- Anchors a suspension spring to the frame and serves as the swing arm's outer bearing.
- Datum: the inner face of a 2 mm wall. On the axis it has a 4.1 mm hole; 6 mm out are three 3.1 mm holes, 50.5 degrees apart.
- Spring: 3 mm wire, up to 3 N m. The coil tightens to 18.4 mm inside. Its end, bent inward to a 2.3 mm inside radius, points at the axis, stops 5.35 mm from it and is centred 1.9 mm from the wall. Springs of both hands occur.
- Staff choose between three preloads, 2.5 degrees apart, from outside with hexagon keys.
- A brass sleeve with a 5 mm bore, 11.05 mm long, turns on the part from 7.95 mm off the wall, and presses with up to 220 N. It must not slide off. Its bore has a 0.4 mm chamfer at the end towards the wall. Beyond the sleeve there is room 10 mm across, up to the motor 21.6 mm off the wall.
- Grease, damp, grit; 4,000 a year.

The coil closes to 18.4 mm, so the drum is 18 mm across and 7.8 long. A slot 3.3 mm wide and 3.5 deep takes the wire's end, with its mouth rounded to the wire's bend.

Friction under one screw is a poor hold for 3 N m. An M4 screw on the axis only draws the drum to the wall, and an M3 set screw keys it: 3 / 0.006 = 500 N. The drum's threads are 48 degrees apart against 50.5 in the wall, so each next hole shifts the preload by 2.5 degrees. Five threads, symmetrical about the slot, serve both hands of spring.

The stem is turned in one with the drum, 4.94 mm across. At its root 220 N x 5.7 mm gives about 106 MPa, which calls for steel. A groove near its end takes a clip that keeps the sleeve on. Lathe first, then one milling set-up for slot and threads, then zinc.

CAD program (build123d, mm):

```python
"""Spring drum. The face that lies on the wall is z = 0, with body and stem below it. Slot and index threads suit a spring of either hand."""

import math
from build123d import *

SHEET = 2
BAY_L = 72
PIVOT_FIT = 0.06
WALL_X = BAY_L / 2 - SHEET
CHAMFER = 0.4
DRUM = (18, 7.8)  # diameter, length
DRUM_SLOT = (3.3, 3.5)  # for the spring's hook: width, depth
ANCHOR_DEPTHS = (5.1, 6.2)  # M4 in the drum: tapped, drilled
SLEEVE = (14, 5)  # the brass sleeve: across flats, bore
SLEEVE_TAIL = 15
SLEEVE_PLAY = 0.15  # at either end; the coil stays 0.25 or more off the wall
SLEEVE_L = WALL_X - DRUM[1] - SLEEVE_PLAY - SLEEVE_TAIL
CLIP = (4, 9, 0.7)  # DIN 6799: groove, outside, thickness
CLIP_GROOVE = (CLIP[2] + 0.05, 1.2)  # width, and the land behind it
STEM_D = SLEEVE[1] - PIVOT_FIT
CLIP_SEAT = DRUM[1] + SLEEVE_L + 2 * SLEEVE_PLAY + CLIP[2]  # from the wall to the groove's far flank
DRUM_L = CLIP_SEAT + CLIP_GROOVE[1]
SPRING_WIRE = 3
SPRING_R = 11.2
HOOK_R = 3.8
HOOK_TAILS = (2.5, 1)  # in the swing arm, and in the drum
HOOK_ROOTS = [math.sqrt(SPRING_R * (SPRING_R + 2 * s * HOOK_R)) for s in (1, -1)]  # from the axis to where each tail begins
INDEX_R = 6
INDEX_PITCH = 48  # degrees, in the drum
INDEX_DEPTHS = (4.8, 5.6)  # M3 in the drum: tapped, drilled
INDEX_TURNS = [180 + (k - 1) * INDEX_PITCH for k in (-1, 0, 1)]  # from the drum's slot, to either side for either hand of spring
INDEX_THREADS = sorted({s * turn % 360 for turn in INDEX_TURNS for s in (-1, 1)})


def polar(r, degrees):
    return r * math.cos(math.radians(degrees)), r * math.sin(math.radians(degrees))


def outline(*corners):
    """A face through corners (x, y) or (x, y, radius)."""
    face = Face(Wire.make_polygon([c[:2] for c in corners]))
    for c in corners:
        if len(c) > 2:
            face = face.fillet_2d(c[2], [face.vertices().sort_by_distance((*c[:2], 0))[0]])
    return face if face.normal_at().Z > 0 else -face


def blind_thread(d, depths):
    """Tapped at the major diameter, then the tapping drill with its point; the mouth lies on z = 0."""
    (tapped, drilled), core = depths, (d - PITCHES[d]) / 2
    with BuildPart(mode=Mode.PRIVATE) as hole:
        with BuildSketch(Plane.XZ):
            add(outline((0, 0), (d / 2, 0), (d / 2, -tapped), (core, -tapped), (core, -drilled), (0, -drilled - 0.6 * core)))
        revolve(axis=Axis.Z)
    return hole.part


PITCHES = {2: 0.4, 2.5: 0.45, 3: 0.5, 4: 0.7}

(d, length), (width, depth), post, root = DRUM, DRUM_SLOT, HOOK_R - SPRING_WIRE / 2, HOOK_ROOTS[1]
stem, groove, flank = STEM_D / 2, CLIP[0] / 2, CLIP_GROOVE[0] - CLIP_SEAT
anchor_thread, index_thread = blind_thread(4, ANCHOR_DEPTHS), blind_thread(3, INDEX_DEPTHS)
with BuildPart() as drum:
    with BuildSketch(Plane.XZ):
        add(outline((0, 0), (d / 2, 0), (d / 2, CHAMFER - length), (d / 2 - CHAMFER, -length), (stem, -length, 0.4), (stem, flank), (groove, flank), (groove, -CLIP_SEAT),
                    (stem, -CLIP_SEAT), (stem, CHAMFER - DRUM_L), (stem - CHAMFER, -DRUM_L), (0, -DRUM_L)))
    revolve(axis=Axis.Z)
    with BuildSketch():
        with Locations((root, 0)):
            SlotCenterToCenter(2 * HOOK_TAILS[1], width)
            Rectangle(d / 2, width + 2 * post, align=(Align.MIN, Align.CENTER))
            with GridLocations(1, width + 2 * post, 1, 2):
                Circle(post, mode=Mode.SUBTRACT)
    extrude(amount=-depth, mode=Mode.SUBTRACT)
    add(anchor_thread, mode=Mode.SUBTRACT)
    with Locations(*[polar(INDEX_R, a) for a in INDEX_THREADS]):
        add(index_thread, mode=Mode.SUBTRACT)

result = drum.part
```
